- Hinge axle for the folding camera arm of an ice robot.
- The lower arm has two side plates, their inner faces 76 mm apart, each with a 5.5 mm hole on the hinge line.
- Measured from the middle, the forearm's two ball bearings (10 mm bore, 8 mm wide) lie between 10 and 18 mm on either side. Loose spacers fill the distance to the plates.
- Worst load: someone leans on the camera with 100 N. A levelling rod with a short lever turns this into 1.6 kN across the axle, shared by the bearings.
- Slow movement through 55°, in damp cold.
- Two per year.

Each bearing passes on 800 N at 14 mm from the middle, and the plates support the ends at 38 mm. Treated as a simple beam, the axle bends with 800 × 24 = 19,200 N mm. On a solid 10 mm section that is 19,200/98 = 196 MPa. Cold-drawn 303 bar carries it, doesn't rust in meltwater and turns easily.

The threads must stay out of that section. I tap M5 only 12 mm deep from each end, so even the drilled holes stop more than 24 mm from the middle, well outside the bearings.

The axle is exactly as long as the gap, 76 mm. The plates butt against its ends when the screws are tightened, so it also holds them apart. The diameter is 9.97 mm, which lets the bearings slide on by hand with retaining compound. Small chamfers lead them on. It is turned against the tailstock, because it is long for its thickness.

CAD program (CadQuery, mm):

```python
"""Elbow axle."""

import cadquery as cq

PITCH = {3: 0.5, 4: 0.7, 5: 0.8, 6: 1}
LEAD = 0.4  # lead-in chamfers
SLIP = 0.015  # off the radius of a spigot or a bonded seat
ARM_HALF = 38
AXLE_R = 5


def tapped(part, face, size, depth):
    """Cuts a blind tapped hole in the middle of an end face, with the drill that goes ahead of the tap."""
    part = part.faces(face).workplane().hole(size, depth)
    return part.faces(face).workplane().hole(size - PITCH[size], depth + 2 * PITCH[size])


axle = (
    cq.Workplane("XY")
    .circle(AXLE_R - SLIP)
    .extrude(ARM_HALF, both=True)
    .faces("|Z")
    .edges()
    .chamfer(LEAD)
)
for face in (">Z", "<Z"):
    axle = tapped(axle, face, 5, 12)

result = axle
```
